A small worm gearbox is closed by a steel lid, and this seal keeps its lithium grease in. The housing's end face is 35 mm wide and reaches 14 mm above and 26.5 mm below the axis of a 24 mm ball bearing, which sits flush with that face. Four M3 screws, 13.5 mm to either side of the axis, 9.5 mm above and 20 mm below it, pull the lid on. Once tightened, the lid has to stand 0.15 to 0.25 mm off the bearing, as its end play. A motor and a mounting plate seat on the housing's sides and top, so nothing may stand proud there. 3,000 a year.

Here the seal is also a shim: its squeezed thickness is the bearing's end play. Rubber would creep and let that play wander, so I choose oil-proof gasket paper, 0.25 mm thick. I expect it to settle by about 16%, to 0.21 mm, within the range asked.

The screw holes are 3.4 mm, so on M3 screws the paper can slip 0.2 mm. Tighter holes would not match the four screws closely enough, and the paper would tear or ruck there. The outline is therefore 34 mm wide, which keeps the slipped paper 0.3 mm inside the housing's side; at the housing's full 35 mm it could stand 0.2 mm proud where the motor seats. It stops 0.3 mm below the housing's top, so even slipped it cannot hold the mounting plate off. The opening is 24.6 mm, which keeps the slipped paper 0.1 mm clear of the bearing; at 24.2 mm it could lap 0.1 mm over the bearing's edge and take up the play it is meant to give. That leaves 1.4 mm of paper above the bearing, the narrowest place. A steel-rule die cuts outline and holes in one stroke.

The model, in build123d:

```python
"""Lid gasket."""

from build123d import *

SOLE = -93  # underside of the mounting plate, from a datum elsewhere in the product; the gasket itself is drawn round the bearing's axis
SCREW_Z = SOLE - 14
REAR_BEARING = (8, 12.8, 24, 8)
HOUSING_W = 35
HOUSING_R = 3
HOUSING_ABOVE = SOLE - SCREW_Z
HOUSING_HOLES_Y = 13.5
GASKET_T = 0.25
LID_BELOW = 24
LID_SCREWS = [(side * HOUSING_HOLES_Y, z) for side in (-1, 1) for z in (9.5, -20)]
GASKET_FACE = (REAR_BEARING[2] + 0.6, HOUSING_W - 1, HOUSING_ABOVE - 0.3)  # clear of the bearing and inside the housing's faces, even when slipped 0.2 on the screws


def lid_face(hole_d, width, top):
    with BuildSketch() as sketch:
        with Locations((0, -LID_BELOW)):
            RectangleRounded(width, LID_BELOW + top, HOUSING_R, align=(Align.CENTER, Align.MIN))
        Circle(hole_d / 2, mode=Mode.SUBTRACT)
        with Locations(*LID_SCREWS):
            Circle(3.4 / 2, mode=Mode.SUBTRACT)
    return sketch.sketch


with BuildPart() as part:
    extrude(lid_face(*GASKET_FACE), amount=GASKET_T)

result = part.part
```
